This part joins the reducer of a robot arm's large joint to the next link. It also closes the joint against dust. We need 300 a year.

All z from the reducer's output face, positive into the reducer:

- Reducer: eight M8 threads on a 55 mm circle, the first at 22.5°; a 30 mm centring recess, 8.5 deep; a 6.02 mm hole, 7 deep, at radius 33, angle 0°, for a 6 mm dowel that is pressed into this part.
- A shaft seal for a 128 mm running face lies from z −7 to 0.
- The link ends in a hollow spigot of 91.95 mm, 17.5 long, with a 72 mm bore that takes the M8 screws' heads. Its shoulder, 100 mm across or more, stands at z −30.
- At z −21 the spigot has six radial M6 threads, 60° apart from 0°, and two 8 mm dowels at 90° and 270°.
- A cable tube with a 14.53 mm seat, from z −12 to 8, is pressed in on the axis.
- Loads: 480 N m of torque when the brake holds, and 270 N m of tilt.

Everything here is round about one axis, so I turn it from 6061-T6 and drill it.

A 12 mm floor takes the eight M8 screws from inside the cup. A 29.97 mm pilot, 8 long, centres it in the reducer, and a blind dowel hole clocks it. The pilot also lengthens the tube's press seat to 20 mm, which holds the tube straight; its bore is 14.5.

The hub is 128 mm across down to z −8, so the seal's lip has its full width to run on. Behind it the cup steps down to 100 mm, so that it doesn't overhang the link's shoulder.

The socket wall is 4 mm. At 480 N m each dowel carries 480 / (2 x 0.048) = 5,000 N, which presses 5,000 / (8 x 4) = 156 MPa on the wall. The alloy yields at about 275. The dowel holes are 8.02, so the pins slide through the cup and grip only in the spigot.

CAD program (CadQuery, mm):

```python
"""Output cup 32."""

import cadquery as cq

CUP = 30
CUP_FLOOR = 12
RADIAL_AT = 9
MOUTH = -7
SPIGOT_PIN = 8
PILOT_L = 8
DOWEL_IN = 6
TUBE_STEP = 0.5

stub, spigot, radial, flange = 100, 92, 6, 138
out_circle, out_bolt = 55, 8
centring, dowel, dowel_at = 30, 6, 33
tube = 15
CLEAR = {3: 3.4, 4: 4.5, 5: 5.5, 6: 6.6, 8: 9, 10: 11, 12: 13.5}
PIN_OVER = 0.02  # a dowel's hole is reamed so much under size where it is pressed, and over size where it slides
EDGE = 0.5

seal, tube_seat = flange - 10, tube - TUBE_STEP
hub, socket, bore = seal / 2, stub / 2, spigot / 2

disc = (
    cq.Workplane("XY", origin=(0, 0, MOUTH - 1))
    .circle(hub)
    .extrude(1 - MOUTH)
    .edges("%CIRCLE")
    .chamfer(EDGE)
)

cup = (
    cq.Workplane("XY", origin=(0, 0, -CUP))
    .circle(socket)
    .extrude(CUP + MOUTH - 1)
    .cut(cq.Workplane("XY", origin=(0, 0, -CUP)).circle(bore).extrude(CUP - CUP_FLOOR))
    .faces("<Z")
    .edges()
    .chamfer(EDGE)
)

# The part that enters the reducer's recess and holds the cable tube.
boss = (
    cq.Workplane("XY")
    .circle(centring / 2 - 0.015)
    .extrude(PILOT_L)
    .faces(">Z")
    .edges()
    .chamfer(EDGE)
)

body = (
    disc.union(cup)
    .union(boss)
    .cut(cq.Workplane("XY", origin=(0, 0, -CUP)).circle(tube_seat / 2).extrude(CUP + PILOT_L + 1))
    .edges("%CIRCLE")
    .edges(cq.selectors.RadiusNthSelector(0))
    .chamfer(EDGE)
)

# output bolts
body = body.cut(
    cq.Workplane("XY")
    .polarArray(out_circle / 2, 22.5, 360, 8)
    .circle(CLEAR[out_bolt] / 2)
    .extrude(-CUP_FLOOR)
)

# blind dowel hole, with the drill's point
d, depth = dowel - PIN_OVER, DOWEL_IN + 1
body = body.cut(
    cq.Workplane("XZ", origin=(dowel_at, 0, 0))
    .polyline([(0, 2), (d / 2, 2), (d / 2, -depth), (0, -depth - 0.3 * d)])
    .close()
    .revolve(360, (0, 0), (0, 1))
)

# the six spigot joint's screws, in opposite pairs
screw_pair = (
    cq.Workplane("YZ", origin=(0, 0, RADIAL_AT - CUP))
    .circle(CLEAR[radial] / 2)
    .extrude(socket, both=True)
)
for angle in (0, 60, 120):
    body = body.cut(screw_pair.rotate((0, 0, 0), (0, 0, 1), angle))

# the two dowels that clock the spigot joint and carry its torque
body = body.cut(
    cq.Workplane("XZ", origin=(0, 0, RADIAL_AT - CUP))
    .circle((SPIGOT_PIN + PIN_OVER) / 2)
    .extrude(socket, both=True)
)

result = body
```
